Design the first wheel of a gripper's gear train, the one on the motor shaft. Measure from the motor's flange face.

The shaft is 3 mm across, with a flat 1.2 mm from its axis between 4.5 and 8.5 mm out, where it ends. The pinion drives an acetal wheel of 41 teeth, module 0.4, 20°, unshifted, at 11.1 mm centres. That wheel's teeth occupy the same 4.5 to 8.5 mm. We need a reduction of at least 2.87 here to reach the gripping force.

The pinion goes on the motor first. Then the motor is pushed into the housing, and the pinion has to pass through the 7 mm hole that centres the motor's pilot. There is a wall at 4.0 mm and a cover at 9.5 mm.

It turns at 13,300 rpm and carries 39 mNm at peak, in both directions. We build 1,500 grippers a year.

A reduction of 2.87 from 41 teeth allows 14 teeth at most, and 14 gives 2.93. Standard centres would be 11.0 mm, so a shift of 0.25 modules makes up the remaining 0.1 mm. It also clears the undercut that 14 plain teeth would have.

The tips are then 6.6 mm across and pass the 7 mm hole with 0.2 mm all round. Between tooth root and bore 0.9 mm of metal remains, enough for steel but too little for a set screw. So the pinion is bonded on, in a 3.02 mm bore whose flat takes the torque if the bond should fail.

It is C45, turned, broached for the flat, hobbed and blackened. The mating wheel is acetal, so the teeth need no hardening. At 4 mm long it covers the whole flat and the other wheel's full width.

The model, in build123d:

```python
"""Motor pinion. z runs outward from its inner end, which sits 4.5 mm out from the motor's flange face."""

from math import acos, cos, degrees, pi, radians, sin, tan
from build123d import *

PRESSURE_ANGLE = 20
BACKLASH = 0.04
SPUR_M = 0.4
MOTOR_TEETH = 14
MOTOR_SHIFT = 0.25
GEAR_W = 4
MOTOR_SHAFT_D, MOTOR_FLAT = 3, 1.2
BOND = 0.02


def polar(radius, turn):
    return radius * cos(turn), radius * sin(turn)


def half_tooth(module, teeth, shift, radius):
    """Half the angle that an involute tooth takes up at that radius."""
    r, angle = module * teeth / 2, radians(PRESSURE_ANGLE)
    roll = acos(min(r * cos(angle) / radius, 1))
    return (pi / 2 + 2 * shift * tan(angle)) / teeth - BACKLASH / 2 / r + tan(angle) - angle - tan(roll) + roll


def flank(module, teeth, shift, foot, tip):
    """Radius and half angle at five places up a tooth's involute, which begins on the base circle at the lowest."""
    start = max(module * teeth / 2 * cos(radians(PRESSURE_ANGLE)), foot)
    return [(q, half_tooth(module, teeth, shift, q)) for q in (start + (tip - start) * f for f in (0, 0.1, 0.35, 0.65, 1))]


def tip_d(module, teeth, shift=0.0):
    return module * (teeth + 2 + 2 * shift)


def gear_outline(module, teeth, shift=0.0):
    """An involute wheel across its axis, with a tooth on +x."""
    root, step = module * (teeth / 2 - 1.25 + shift), 2 * pi / teeth
    foot = root + 0.3 * module  # the gaps are rounded below it
    places = flank(module, teeth, shift, foot, tip_d(module, teeth, shift) / 2)
    (start, low), (tip, high) = places[0], places[-1]
    with BuildLine(mode=Mode.PRIVATE) as tooth:
        for side in (-1, 1):
            Spline([polar(q, side * half) for q, half in places])
            if foot < start:
                Line(polar(foot, side * low), polar(start, side * low))
        ThreePointArc(polar(tip, -high), polar(tip, 0), polar(tip, high))
        ThreePointArc(polar(foot, low), polar(root, step / 2), polar(foot, step - low))
    return Face(Wire([edge.rotate(Axis.Z, degrees(k * step)) for k in range(teeth) for edge in tooth.edges()]))


def d_section(d, flat):
    """A round with a flat toward +x."""
    with BuildSketch(mode=Mode.PRIVATE) as section:
        Circle(d / 2)
        with Locations((flat, 0)):
            Rectangle(d, d, align=(Align.MIN, Align.CENTER), mode=Mode.SUBTRACT)
    return section.sketch


with BuildPart() as pinion:
    extrude(gear_outline(SPUR_M, MOTOR_TEETH, MOTOR_SHIFT), GEAR_W, dir=(0, 0, 1))
    extrude(d_section(MOTOR_SHAFT_D + BOND, MOTOR_FLAT + BOND / 2), GEAR_W, mode=Mode.SUBTRACT)

result = pinion.part
```
